The camera mount of a drone is fitted through an opening in the belly. Please design the panel that closes this opening and stays on the mount when it is taken out.

Datum: the mount's vertical axis at the underside of its fixed plate, x forward. The shell's opening is 166 x 96 mm with 20 mm corners. The belly is gently curved, lowest 18.5 mm below the datum, and the panel should continue it. The plate has 3.4 mm holes at (±70, ±18) for screws from above. Four M3 screws that hold the mount, with 5.7 mm heads, sit under the plate at (±75, ±28) and must be reached with the panel on.

Moving and fixed parts of the mount pass down the middle, out to radius 27.5 mm, and cooling air leaves there. The panel bears only its own weight and the wind, and gets wet. One per aircraft, 100 a year.

This panel must match a curved shell yet hang from a flat plate above it. Printing in PA12 gives the curve and the standoffs together, and paint matches it to the hull.

The skin is 2 mm thick and 164 x 94 mm, which leaves a 1 mm gap round the opening for the shell's scatter. Four posts, 8 mm in diameter, rise from it to the plate at (±70, ±18). Each has a 2.3 mm pilot hole, 10 mm deep, for a 2.9 mm tapping screw. These screws stay in when the mount is removed, so a thread in nylon is good enough.

Holes of 7 mm at (±75, ±28) let the 5.7 mm screw heads and the key through, so the mount comes out with its panel on. The middle hole is 58 mm across. It clears the parts at radius 27.5 by 1.5 mm and lets the air out.

The model, in build123d:

```python
"""Belly cover. It stays on the gimbal. z = 0 is the plane of the drone's arms, 103.5 mm above the underside of the fixed plate."""

import functools
import math
from build123d import *

TAPPING_PILOT = (2.3, 10)
LOWER, UPPER = -1, 1
COVER_SKIN = 2
DRAFT, OVERRUN = {LOWER: 2, UPPER: 3.5}, {LOWER: 15, UPPER: 18}  # each half tapers from the seam, and is formed so far past it
OUTSET = {LOWER: 0, UPPER: 2.2}
CRESCENT = 21  # the crescent walls stand so far beside the arms
RAYS, HULL_SECTIONS = (0, 16, 26, 36, 45), 28
HULL_ROWS = [
    (-122, 44, (76, 77, 72, 62, 54, 47), (76, 77, 72, 62, 54, 47)),
    (-119, 53, (88, 90, 87, 76, 66, 60), (90, 92, 89, 77, 66, 60)),
    (-111, 63, (104, 107, 107, 95, 82, 74), (106, 109, 110, 97, 82, 74)),
    (-97, 70, (120, 125, 128, 113, 94, 85), (121, 126, 132, 117, 96, 86)),
    (-81, 75, (132, 137, 144, 126, 106, 97), (136, 142, 152, 136, 110, 98)),
    (-64, 80, (133, 139, 149, 134, 117, 112), (143, 149, 159, 144, 121, 112)),
    (-52, 87, (133, 139, 152, 148, 143, 140), (146, 152, 161, 154, 145, 140)),
    (-42, 94, (133, 140, 156, 164, 167, 164), (148, 154, 164, 167, 168, 164)),
    (-26, 108, (134, 142, 164, 176, 177, 172), (150, 157, 169, 177, 177, 172)),
    (-10, 114, (134, 143, 170, 180, 178, 173), (150, 157, 171, 179, 178, 173)),
    (10, 114, (134, 143, 170, 180, 178, 173), (150, 157, 171, 179, 178, 173)),
    (33, 111, (133, 140, 161, 172, 172, 167), (145, 151, 163, 170, 169, 164)),
    (50, 102, (128, 133, 145, 153, 153, 148), (131, 136, 145, 150, 148, 143)),
    (64, 89, (115, 119, 126, 129, 127, 121), (114, 118, 123, 125, 123, 117)),  # crown
    (75, 75, (100, 103, 105, 103, 98, 92), (97, 99, 101, 100, 97, 91)),
    (82, 59, (82, 83, 81, 77, 73, 68), (80, 81, 80, 77, 73, 68)),
    (86, 41, (61, 61, 58, 53, 49, 42), (59, 59, 57, 53, 49, 42)),
]
BELLY, CROWN = HULL_ROWS[0][0], HULL_ROWS[-1][0]
FAR = 200  # reaches out of the hull
BELLY_OPENING, COVER_GAP, COVER_HOLE, COVER_POST_AT, COVER_POST_D, COVER_ACCESS = (166, 96, 20), 1, 58, (70, 18), 8, 7  # the whole gimbal comes out here
PLATE = 1.5
BAY_T = 1
BAY_FLOOR = -71
STAY_T = 2
POST_AT, POST_L = (75, 28), 28
FIXED_Z = BAY_FLOOR - BAY_T - STAY_T - POST_L  # top of the fixed plate
DOWN = (Align.CENTER, Align.CENTER, Align.MAX)


def corners(x, y):
    return [(x, y), (-x, y), (-x, -y), (x, -y)]


def hull_row(z, half):
    """The row at any height, on a curve that rounds off the corners between the listed rows."""
    z = half * max(half * z, 0)
    flat = [(height, flank, *nose, *tail) for height, flank, nose, tail in HULL_ROWS]
    middles = [[(u + v) / 2 for u, v in zip(a, b)] for a, b in zip(flat, flat[1:])]
    knots = [flat[0], *middles[1:-1], flat[-1]]
    k = max([0] + [k for k, knot in enumerate(knots[:-1]) if knot[0] <= z])
    start, corner, end = knots[k], flat[k + 1], knots[k + 1]
    rate, bow = corner[0] - start[0], start[0] - 2 * corner[0] + end[0]
    t = (z - start[0]) / (rate + math.sqrt(rate ** 2 + bow * (z - start[0])))
    row = [(1 - t) ** 2 * a + 2 * t * (1 - t) * b + t * t * c for a, b, c in zip(start, corner, end)]
    return row[1], row[2:8], row[8:]


def lobe(radii):
    return [Vector(r, 0).rotate(Axis.Z, a) for r, a in zip(radii, RAYS)] + [Vector(radii[-1], CRESCENT).rotate(Axis.Z, 45)]


STEP = 0.2  # over which the skin's slope is taken


def inset(z, half, wall, growth=0):
    """How far draft and wall draw the outline in; the wall is measured square to the skin."""
    return half * z * math.tan(math.radians(DRAFT[half])) - OUTSET[half] + wall * math.hypot(1, growth / STEP)


def flank_at(z, half, wall=0):
    below, flank, above = (hull_row(z + k * STEP / 2, half)[0] for k in (-1, 0, 1))
    return flank - inset(z, half, wall, above - below)


def hull_section(z, half, wall=0):
    """The level outline at z."""
    below, row, above = (hull_row(z + k * STEP / 2, half) for k in (-1, 0, 1))
    flank, beside, ends = flank_at(z, half, wall), CRESCENT - inset(z, half, wall), []
    for column, sign in ((1, 1), (2, -1)):
        points, low, high = (lobe(r[column]) for r in (row, below, above))
        side = []
        for i, point in enumerate(points[:-1]):
            way = points[i + 1] - points[i - 1] if i else Vector(0, 1)
            out = Vector(way.Y, -way.X).normalized()
            side.append(point - out * inset(z, half, wall, (high[i] - low[i]).dot(out)))
        side.append(Vector(row[column][-1] - inset(z, half, wall, above[column][-1] - below[column][-1]), beside).rotate(Axis.Z, 45))
        side.append(Vector(flank - beside * math.sqrt(2), flank))
        ends.append([Vector(sign * p.X, -sign * p.Y, z) for p in side[:0:-1]] + [Vector(sign * p.X, sign * p.Y, z) for p in side])
    edges = []
    for end, other in (ends, ends[::-1]):
        round_end = Edge.make_spline(end[1:-1], parameters=list(range(len(end) - 2)))
        edges += [Edge.make_line(*end[:2]), round_end, Edge.make_line(*end[-2:]), Edge.make_line(end[-1], other[0])]
    return Wire(edges)


@functools.cache
def hull(half, wall=0):
    """The outer shape of one half of the body, or with a wall the room inside it. The sections crowd toward belly and crown."""
    pole = (BELLY if half == LOWER else CROWN) - half * wall
    shares = [k / (HULL_SECTIONS - 1) for k in range(HULL_SECTIONS)]
    return Solid.make_loft([hull_section(pole - (pole + half * OVERRUN[half]) * (t - 0.8 * math.sin(math.pi * t) / math.pi), half, wall) for t in shares])


def belly_space(gap):
    length, width, corner = BELLY_OPENING
    return extrude(Plane.XY.offset(FIXED_Z - PLATE) * RectangleRounded(length - 2 * gap, width - 2 * gap, corner - gap), amount=-FAR)


outline = belly_space(COVER_GAP)
with BuildPart() as room:
    add(hull(LOWER, COVER_SKIN))
    with Locations(*corners(*COVER_POST_AT)):
        Cylinder(COVER_POST_D / 2, FAR, align=DOWN, mode=Mode.SUBTRACT)
with BuildPart() as cover:
    add(hull(LOWER))
    add(outline, mode=Mode.INTERSECT)
    add(room.part, mode=Mode.SUBTRACT)
    with BuildSketch():
        Circle(COVER_HOLE / 2)
        with Locations(*corners(*POST_AT)):
            Circle(COVER_ACCESS / 2)
    extrude(amount=-FAR, mode=Mode.SUBTRACT)
    with Locations(*[(x, y, FIXED_Z - PLATE) for x, y in corners(*COVER_POST_AT)]):
        Cylinder(TAPPING_PILOT[0] / 2, TAPPING_PILOT[1], align=DOWN, mode=Mode.SUBTRACT)

result = cover.part
```
